The upper cover of a folding camera quadcopter protects its electronics and is the face the buyer sees. Take z from its lower rim and x, y from the craft's centre, nose toward -x.

- It meets a lower body about 51 mm wide, with the nose at x -75.6 and the tail at x 69.4.
- Six 1.7 mm screws rise 4.6 mm above the rim at (-66.5, ±14), (-9, ±20.2), (16, ±20.2), through 4.2 mm holes in a deck 1.1 mm thick.
- Four fixed arm stubs pass out through its sides toward (±61.9, ±47.7), at 57° to x. They are 17.4 mm wide there, 22.8 mm wide 45 mm further in, and 7.3 mm high.
- A flush panel 1.05 mm thick is glued in the top: half width 13.4 at x -60, 11.8 at -20, 9 at 11, pointed at 32. Forward it runs over the nose and down its front to z 8.1.
- Electronics reach z 9.8; folded propellers pass over the middle at z 15.4.
- Outdoor use, dry.
- Needed: 100,000 a year.

The height is squeezed between electronics at 9.8 mm and propellers at 15.4 mm. I crown the shell to 15 mm at its highest and keep the wall at 1.2 mm. ABS, injection moulded, gives a good visible face from a polished cavity.

The panel lies in an opening 0.4 mm larger along its sides and 0.1 mm at its foot on the nose, on a ledge that reaches 1.8 mm under its edge and gives the glue its area. Six 3.8 mm bosses pass the deck's holes with 0.2 mm all round. Their pilot holes run 9.2 to 10.4 mm deep, well past the screws, so that no solid plug is left to sink the outer face. The bosses' own walls are still 1.5 mm thick where they meet the 1.2 mm shell, twice the usual 0.7 mm, so shallow sink marks can show on a polished face. Look for them on the first mouldings; a fine texture in the cavity hides them.

The stub openings are notches up from the rim, at least 0.2 mm clear of the stubs, so the shell drops on from above. Their edges lean 3°, because the mould halves shut on each other there. The tail has a sunk vee-shaped facet, backed inside to keep the wall.

CAD program (CadQuery, mm):

```python
"""Top shell. Heights count from the craft's floor: the rim lies at z = 31 (SEAM)."""

import math
import cadquery as cq

WALL = 1.1
RIB = 1.0
DRAFT = 1.5  # degrees, outside walls
FINE = 0.6  # degrees, bores
SHUT_OFF = 3  # degrees, edges of the openings in which a mould's halves shut on each other
PLAY = 0.2  # round the stubs
SCREW = 1.7  # thread-forming screws
PILOT = 1.3
BOSS = 3.8  # takes a screw's thread
SEAM = 31  # height at which shells, stubs and arms part
ROTOR = 88  # along and across, from the middle
ARM_ANGLE = 57  # to the body's axis
ARM = 48  # hinge to rotor
HINGE_X = ROTOR - ARM * math.cos(math.radians(ARM_ANGLE))
HINGE_Y = ROTOR - ARM * math.sin(math.radians(ARM_ANGLE))
CORNERS = {"front right": (-1, 1), "rear right": (1, 1), "front left": (-1, -1), "rear left": (1, -1)}
NOSE, NOSE_R = -75.6, 91
TAIL, TAIL_DEPTH = 69.4, 12
CANOPY = [(-80, 15.5, 12.4), (-74, 18.5, 13), (-67, 21, 13.7), (-58, 23.3, 14.2), (-48, 24.6, 14.7), (-35, 25.3, 15), (-15, 25.5, 15), (10, 25.3, 14.8), (32, 24.4, 14.1), (45, 22.6, 13.2), (TAIL - TAIL_DEPTH, 20.9, 11.6)]
CROWN = [(1, 0), (0.97, 0.81), (0.93, 1.05), (0.42, 1.04)]  # control points of half a section, as parts of its half width and height
CANOPY_WALL = 1.2
PANEL_WALL, PANEL_GAP, PANEL_Z, LEDGE = 1.05, 0.2, 39, 2
PANEL = [(-82, 14.2), (-60, 13.6), (-40, 12.9), (-20, 12), (0, 10.5), (11, 9.2), (21, 7.1), (28, 4), (32.3, 0)]  # half the line midway in the gap round the centre panel
TAIL_FACET, FACET_BEVEL, FACET_DEPTH, FACET_FOOT = [(42, 45.8), (72, 23)], 30, 0.5, 34.5  # a sunk vee with bevelled sides: x and height of the line where the bevels meet
BODY_SCREWS = [(x, side * y) for x, y in ((-66.5, 14), (-9, 20.2), (16, 20.2)) for side in (1, -1)]
PILOT_DEPTHS = [depth for depth in (9.2, 10.4, 10) for _ in range(2)]
STUB = [(0, 0, 8.7), (-45, 0, 11.4)]
STUB_TOP, STUB_CROWN = 38.3, 26
DECK_MOUTH = [(-80, 19), (0, 19), (70, 13.5)]  # where the stubs end inside the top shell


def lean(height, degrees):
    return abs(height) * math.tan(math.radians(degrees))


def polar(radius, degrees, centre=(0, 0)):
    return centre[0] + radius * math.cos(math.radians(degrees)), centre[1] + radius * math.sin(math.radians(degrees))


def between(rows, x):
    """The row at x, on curves through the rows that never overshoot them."""
    rates = [[(v - u) / (b[0] - a[0]) for u, v in zip(a, b)] for a, b in zip(rows, rows[1:])]
    slopes = [rates[0], *([2 * p * q / (p + q) if p * q > 0 else 0 for p, q in zip(a, b)] for a, b in zip(rates, rates[1:])), rates[-1]]
    k = min(max(sum(r[0] <= x for r in rows) - 1, 0), len(rows) - 2)
    h = rows[k + 1][0] - rows[k][0]
    t = (x - rows[k][0]) / h
    return [(1 + 2 * t) * (1 - t) ** 2 * a + t * (1 - t) ** 2 * h * p + t * t * (3 - 2 * t) * b + t * t * (t - 1) * h * q for a, b, p, q in zip(rows[k], rows[k + 1], slopes[k], slopes[k + 1])]


def evenly(rows, count):
    """So many rows at even steps along the given ones: a loft through uneven sections bulges."""
    run = [0]
    for a, b in zip(rows, rows[1:]):
        run.append(run[-1] + math.dist(a, b))
    return [between([(s, *r) for s, r in zip(run, rows)], run[-1] * k / (count - 1))[1:] for k in range(count)]


def belt(circles, z=0, inset=0):
    """The outline that a belt takes round circles (x, y, radius), anticlockwise."""
    circles = [(cq.Vector(x, y, z), max(r - inset, 0.05)) for x, y, r in circles]
    normals = []
    for (a, ra), (b, rb) in zip(circles, circles[1:] + circles[:1]):
        normals.append(math.atan2((b - a).y, (b - a).x) - math.acos((ra - rb) / (b - a).Length))
    rim = lambda circle, angle: circle[0] + cq.Vector(math.cos(angle), math.sin(angle), 0) * circle[1]
    edges = []
    for k, circle in enumerate(circles):
        start, end = normals[k - 1], normals[k]
        edges.append(cq.Edge.makeThreePointArc(rim(circle, start), rim(circle, start + (end - start) % math.tau / 2), rim(circle, end)))
        edges.append(cq.Edge.makeLine(rim(circle, end), rim(circles[(k + 1) % len(circles)], end)))
    return cq.Wire.assembleEdges(edges)


def drafted(circles, z0, z1, inset=0, draft=DRAFT):
    """A belt outline at z0, drawn to z1 with draft."""
    return cq.Workplane(obj=cq.Solid.makeLoft([belt(circles, z0, inset), belt(circles, z1, inset + lean(z1 - z0, draft))], True))


def above(z):
    """All the room over a height."""
    return cq.Workplane("XY", origin=(0, 0, z)).box(200, 100, 60, centered=(True, True, False))


def post(at, z0, z1, d, draft):
    """A boss: d across at z0, widening toward z1."""
    return cq.Solid.makeCone(d / 2, d / 2 + lean(z1 - z0, draft), z1 - z0, cq.Vector(*at, z0), cq.Vector(0, 0, 1))


def turned(points, at=(0, 0)):
    """A profile of (radius, z) revolved about an upright axis."""
    return cq.Workplane("XZ", origin=(*at, 0)).polyline(points).close().revolve(360, (0, 0, 0), (0, 1, 0))


def pilot(at, mouth, floor):
    """The hole of a thread-forming screw, with its lead-in."""
    taper = lean(floor - mouth, FINE) / 2
    return turned([(0, mouth), (SCREW / 2, mouth), (PILOT / 2 + taper, mouth + 0.3), (PILOT / 2 - taper, floor), (0, floor)], at)


def nose_cone(inset=0):
    """The bowed nose: it leans back over and under the seam, and ends in a facet at the top."""
    r = NOSE_R - inset
    return turned([(0, 0), (r - 3, 0), (r, SEAM), (r - 0.9, 41.4 - inset / 2), (r - 12, 48.6 - inset / 2), (0, 48.6 - inset / 2)], (NOSE + NOSE_R, 0))


def canopy_rows(inset=0):
    rows = [(x, half - inset, high - inset) for x, half, high in CANOPY]
    x, half, high = rows[-1]
    dome = [(x + (TAIL_DEPTH - inset) * math.sqrt(1 - f * f), half * f * (1 - 0.02 * (1 - f)), high * (f - 0.25 * f * math.sqrt(1 - f * f))) for f in (0.95, 0.87, 0.75, 0.6, 0.45, 0.3, 0.15)]
    return rows + dome


def canopy_body(inset=0):
    """The top shell's outside, or a body that lies so far under it. It reaches below the seam."""
    base, wires = SEAM - 1 - inset, []
    for x, half, high in evenly(canopy_rows(inset), 30):
        points = [cq.Vector(x, half * y, base + (SEAM + high - base) * z) for y, z in CROWN]
        points += [cq.Vector(p.x, -p.y, p.z) for p in reversed(points)]
        wires.append(cq.Wire.assembleEdges([cq.Edge.makeBezier(points), cq.Edge.makeLine(points[-1], points[0])]))
    return cq.Workplane(obj=cq.Solid.makeLoft(wires)).intersect(nose_cone(inset))


def stub_top(inset=0, draft=DRAFT):
    """A stub's crowned upper half. With more draft it keeps its width at the crown's edge."""
    axis = cq.Plane(origin=(-70, 0, STUB_TOP - STUB_CROWN), xDir=(0, 0, -1), normal=(1, 0, 0))
    crown = cq.Workplane(axis).circle(STUB_CROWN - inset).extrude(90)
    return drafted(STUB, SEAM, STUB_TOP + 1, inset - lean(STUB_TOP - 2 - SEAM, draft - DRAFT), draft).intersect(crown)


def deck_mouth():
    """The room between the inner ends of the upper stubs."""
    ring = lambda z, d: cq.Wire.makePolygon([cq.Vector(x, -y - d, z) for x, y in DECK_MOUTH] + [cq.Vector(x, y + d, z) for x, y in reversed(DECK_MOUTH)], close=True)
    return cq.Workplane(obj=cq.Solid.makeLoft([ring(SEAM - 1, 0), ring(STUB_TOP + 2, lean(STUB_TOP + 3 - SEAM, SHUT_OFF))], True))


def panel_prism(grow, z=PANEL_Z):
    """The line midway in the panel's gap, moved out so far and drawn up through the shell."""
    side = []
    for before, (x, y), after in zip(PANEL[:1] + PANEL, PANEL[:-1], PANEL[1:]):
        side.append(polar(grow, 90 + math.degrees(math.atan2(after[1] - before[1], after[0] - before[0])), (x, y)))
    side.append((PANEL[-1][0] + 1.4 * grow, 0))
    return (
        cq.Workplane("XY", origin=(0, 0, z))
        .spline(side)
        .spline([(x, -y) for x, y in reversed(side[:-1])], includeCurrent=True)
        .close()
        .extrude(12)
    )


def tail_facet(grow=0):
    vees = [cq.Wire.makePolygon([cq.Vector(x, 0, z - grow), *(cq.Vector(x, y, z - grow + lean(y, FACET_BEVEL)) for y in (45, -45))], close=True) for x, z in TAIL_FACET]
    return cq.Workplane(obj=cq.Solid.makeLoft(vees, True)).intersect(above(FACET_FOOT - grow))


def stub_notches():
    """The top shell's openings for the four stubs."""
    stub, mouth = stub_top(-PLAY, SHUT_OFF), deck_mouth()
    notches = []
    for sx, sy in CORNERS.values():
        heading = math.degrees(math.atan2(sy * (ROTOR - HINGE_Y), sx * (ROTOR - HINGE_X)))
        placed = stub.rotate((0, 0, 0), (0, 0, 1), heading).translate((sx * HINGE_X, sy * HINGE_Y, 0))
        notches.append(placed.cut(mouth))
    return notches


bed = PANEL_WALL + 0.05
shell = (
    canopy_body()
    .cut(panel_prism(PANEL_GAP).cut(canopy_body(bed)))
    .cut(tail_facet().cut(canopy_body(FACET_DEPTH)))
)

# The room, less the ledge under the panel, the backing of the facet and the screw bosses
ledge = panel_prism(PANEL_GAP + WALL, PANEL_Z - RIB).cut(canopy_body(bed + RIB))
backing = tail_facet(RIB).cut(canopy_body(FACET_DEPTH + WALL))
room = canopy_body(CANOPY_WALL).cut(ledge).cut(backing)
for at in BODY_SCREWS:
    room = room.cut(post(at, SEAM - 4, 50, BOSS - 2 * lean(4, 1), 1))
shell = shell.cut(room).intersect(above(SEAM))

window = cq.Workplane("XY", origin=(-62, -20, SEAM)).box(102, 40, 24, centered=False)
shell = shell.cut(panel_prism(-LEDGE).intersect(window))
for at, depth in zip(BODY_SCREWS, PILOT_DEPTHS):
    shell = shell.cut(pilot(at, SEAM, SEAM + depth))  # cored to the wall, against sink marks
for notch in stub_notches():
    shell = shell.cut(notch)

result = shell
```
